The front guard of a fan is a dome of thin wires that needs tying together from behind.

- 54 spokes of 1.3 mm steel wire, evenly spaced. Heights are from the rim's plane, on the fan's axis: the front edge of the rear guard's rim. The spokes end 6.8 mm below it.
- Each spoke runs straight from the centre, falling from a height of 30 mm at 25 mm radius to 20.8 mm at 76 mm radius. It then bends with 23 mm radius until it points back, at 94.5 mm radius.
- The spokes are already joined at the centre, out to 27.5 mm radius, and at 92.8 mm radius.
- The blades sweep 74 mm radius and reach a height of 13 mm.
- Pushed by a test finger, the spokes must not spread; the part must touch every one.
- It should stay out of the air stream.
- Indoors, handled when cleaned.
- One a fan: 200,000 a year.

Spokes spread most in the middle of a long free length, but a ring there would lie across the air stream. The best place left is just outside the blades. At 78.5 mm mean radius, the ring's inner edge is 77.7 mm from the axis, clear of the 74 mm that the blades sweep. It lies in the start of the spokes' bend, 18.6 mm above the rim's plane, and leaves a free length of about 52 mm toward the centre.

A plain hoop of round wire touches each spoke at a point, which is what resistance welding wants. Mild steel S235 welds well to the spokes. The wire is 1.6 mm, a stock size.

The hoop is rolled and butt welded. It gets its coat only after it is welded to the spokes, because paint would keep the current out.

The model, in CadQuery:

```python
"""Support ring, about the fan's axis. It is drawn with its middle plane at z = 0, which lies 18.6 mm above the rim's plane; the z in WIRE_PATH is from the rim's plane."""

import math
import cadquery as cq

WIRE_D = 1.3
WIRE_BEND = 23
WIRE_PATH = [(0, 34.8), (94.5, 17.3), (94.5, -6.8)]  # corners of a spoke: radius, z
WELD_SINK = 0.03  # crossings are resistance welded
THIN_RING = 1.6
SUPPORT_RING_AT = 71


def in_bend(angle):
    """The radius of a thin ring that is welded into the bend of the spokes."""
    r1 = WIRE_PATH[1][0]
    reach = WIRE_BEND - (WIRE_D + THIN_RING) / 2 + WELD_SINK
    return r1 - WIRE_BEND + reach * math.cos(math.radians(angle))


radius = in_bend(SUPPORT_RING_AT)
wire = THIN_RING

# rolled; the butt weld that closes it is not drawn
ring = (
    cq.Workplane("XZ")
    .moveTo(radius, 0)
    .circle(wire / 2)
    .revolve(360, (0, 0, 0), (0, 1, 0))
)

result = ring
```
